Job: take torque from the hand lever into a switch rotor, stop it after 90°, and snap it over centre. Datum: z = 0 on the shaft, outward positive, mm.

- Rotor: its two opposite quarter-ring dogs, radii 9.6 to 12.9, reach z = −0.2 from a face at −5.2.
- Housing: bore 26.4; stop shoulders from there to radius 17.4, z = −5.2 to −0.2, bounding two opposite 120° sectors.
- Room beyond: radius 17.6, 31.2 wide, up to a bracket at z = 8 with a 22.4 hole.
- Two opposed spring sliders, tip radius 2.5, press with 77 N at on, 13.3 from the axis. Their force must peak 28° from on; contacts part at 40°.
- Lever: hub z = 12.25 to 27.25, with a 4 mm steel core at mid-hub. Its cross-shaped hole is 22.1 across, lobes 6.6, flats 16.1.
- A soft cap's bead, 21.1 inside, grips at z = 24.7.
- Angles, seen from outside with the lever on and at 0°: the rotor's dogs centre on 0° and 180°, the sliders and the 120° sectors on 45° and 225°. Off is clockwise.

Worst torque 20 N m, beside live parts. 50,000 yearly.

Dogs, stops, cam and lever drive sit on one axis, so one PA6-GF30 V0 moulding does all four jobs and insulates the lever from the rotor.

Each dog carries a 30° stop lug of 17 mm radius; 120° less 30° gives the 90° travel. At 20 N m a lug bears 660 N on 3.8 × 4.8 mm, about 36 MPa. The cam is 7.8 mm thick, with two opposite lobes rising from 11.1 mm to a rounded crest 28° from on. The sliders therefore push toward off before the contacts part.

A 22 mm neck passes the bracket, and the cross beyond it has 6.5 mm lobes. If the steel core alone drives them, they bear about 56 MPa. A groove 2 × 0.8 mm takes the cap's bead and needs side slides in the mould. A 10.5 mm square core from the inner end, and small holes in lugs and lobes, thin the heavy sections.

The part in build123d (millimetres):

```python
"""Drive end. Each of its dogs carries a stop lug."""

from math import cos, radians, sin, tan
from build123d import *

PITCH = 37.5
TRAVEL = 90
SIDES = (1, -1)
DRAFT, FIT, PLAY = 0.6, 0.1, 0.2  # degrees; a side, at rest and running
WALL = 3
BRACKET_X = 66.75
ROTOR_R = 14
JOURNAL_R, ROTOR_WALL, DOG_L = 13, 3.5, 5
CROSS_D, CROSS_FLATS, LOBE_W, CROSS_X, TIP_X = 22, 16, 6.5, 71, 86.5
GROOVE_X, GROOVE_W, GROOVE_DEPTH = 83.25, 2, 0.8
CROSS_HOLLOW, CAM_HOLLOW = (10.5, 10.5, 1.5), 14
CAM_X = 1.5 * PITCH + DOG_L / 2
CAM_T = BRACKET_X - PLAY - CAM_X
STOP_R, STOP_ANGLE, HOLLOW_D, HOLLOW_R = 17, 30, 2.5, 12.6  # two opposite lugs; lugs and lobes are cored
CAM_R, CAM_ROOT_R, CREST_AT, CREST_R = 17, 11.1, 28, 2  # two opposite lobes
ON_FLANK, OFF_FLANK = (-14, 13), (93, 15)  # the lever's angle where a flank meets the root, and its radius


def polar(radius, angle):
    return radius * cos(radians(angle)), radius * sin(radians(angle))


def cross(play=0):
    """The four lobes that the lever drives."""
    with BuildSketch() as lobes:
        Rectangle(CROSS_FLATS + 2 * play, CROSS_FLATS + 2 * play)
        for angle in (45, -45):
            Rectangle(2 * CROSS_D, LOBE_W + 2 * play, rotation=angle)
        Circle(CROSS_D / 2 + play, mode=Mode.INTERSECT)
    return lobes.sketch


def dogs():
    """Two opposite quarters of a ring, which mesh with the next rotor piece's."""
    with BuildSketch() as quarters:
        with PolarLocations(0, 2), Locations((FIT / 2, FIT / 2)):
            Rectangle(ROTOR_R, ROTOR_R, align=Align.MIN)
        Circle(JOURNAL_R - FIT, mode=Mode.INTERSECT)
        Circle(JOURNAL_R - ROTOR_WALL + FIT, mode=Mode.SUBTRACT)
    return quarters.sketch


def sectors(angle, radius, hub):
    """Two opposite sectors on a round hub: the stop lugs, or the room that they sweep."""
    with BuildSketch() as pair:
        with PolarLocations(0, 2):
            Polygon((0, 0), *[(side * radius * tan(radians(angle / 2)), radius) for side in SIDES], align=None)
        Circle(hub)
        Circle(radius, mode=Mode.INTERSECT)
    return pair.sketch


def cam():
    """Seen from outside, with the lever along x. A short flank draws the contacts home, a long one throws them open."""
    crest = polar(CAM_R, TRAVEL / 2 + CREST_AT)
    on, off = (polar(CAM_ROOT_R, TRAVEL / 2 + angle) for angle, _ in (ON_FLANK, OFF_FLANK))
    with BuildSketch() as lobe:
        with BuildLine():
            RadiusArc(off, crest, OFF_FLANK[1])
            RadiusArc(crest, on, ON_FLANK[1])
            Line(on, off)
        make_face()
        fillet(lobe.vertices().sort_by_distance(crest)[0], CREST_R)
    with BuildSketch() as outline:
        Circle(CAM_ROOT_R)
        with PolarLocations(0, 2):
            add(lobe.sketch)
    return outline.sketch


def drive_end(teeth):
    """Dogs, cam, neck and cross; z = 0 is the cam's inner face."""
    disc, lobes = cam(), cross()
    with BuildPart() as end:
        extrude(disc, CAM_T, taper=DRAFT)
        with BuildSketch(Plane.XY.offset(WALL / 2)):
            with PolarLocations(HOLLOW_R, 2, start_angle=TRAVEL / 2 + CREST_AT):
                Circle(HOLLOW_D / 2)
        extrude(amount=CAM_T, taper=-DRAFT, mode=Mode.SUBTRACT)
        with BuildSketch(Plane.XY.offset(CROSS_X - CAM_X)):
            Circle(CROSS_D / 2)
        extrude(amount=CAM_T + CAM_X - CROSS_X, taper=-DRAFT)
        with BuildSketch(Plane.XY.offset(CROSS_X - CAM_X)):
            add(lobes)
        extrude(amount=TIP_X - CROSS_X, taper=DRAFT)
        with BuildSketch(Plane.XZ):  # the cap's groove and its lead-in
            with Locations((CROSS_D / 2, GROOVE_X - CAM_X)):
                Rectangle(2 * GROOVE_DEPTH, GROOVE_W)
            with Locations((CROSS_D / 2, TIP_X - CAM_X)):
                RegularPolygon(GROOVE_DEPTH, 4)
        revolve(mode=Mode.SUBTRACT)
        extrude(teeth, -DOG_L, taper=DRAFT)
        with BuildSketch():
            Rectangle(CAM_HOLLOW, CROSS_D)
            Circle(JOURNAL_R - ROTOR_WALL, mode=Mode.INTERSECT)
        extrude(amount=CAM_T - ROTOR_WALL, taper=DRAFT, mode=Mode.SUBTRACT)
        with BuildSketch():
            RectangleRounded(*CROSS_HOLLOW)
        extrude(amount=TIP_X - CAM_X - WALL, taper=DRAFT, mode=Mode.SUBTRACT)
    return end.part


quarters, lugs = dogs(), sectors(STOP_ANGLE, STOP_R, CAM_HOLLOW / 2)
with BuildSketch() as teeth:
    add(lugs)
    Circle(CAM_ROOT_R, mode=Mode.SUBTRACT)
    add(quarters, rotation=45)
body = drive_end(teeth.sketch)
with BuildPart() as end:
    add(body)
    with BuildSketch():
        with PolarLocations(HOLLOW_R, 2, start_angle=90):
            Circle(HOLLOW_D / 2)
    extrude(amount=-DOG_L, taper=-DRAFT, mode=Mode.SUBTRACT)

result = end.part
```
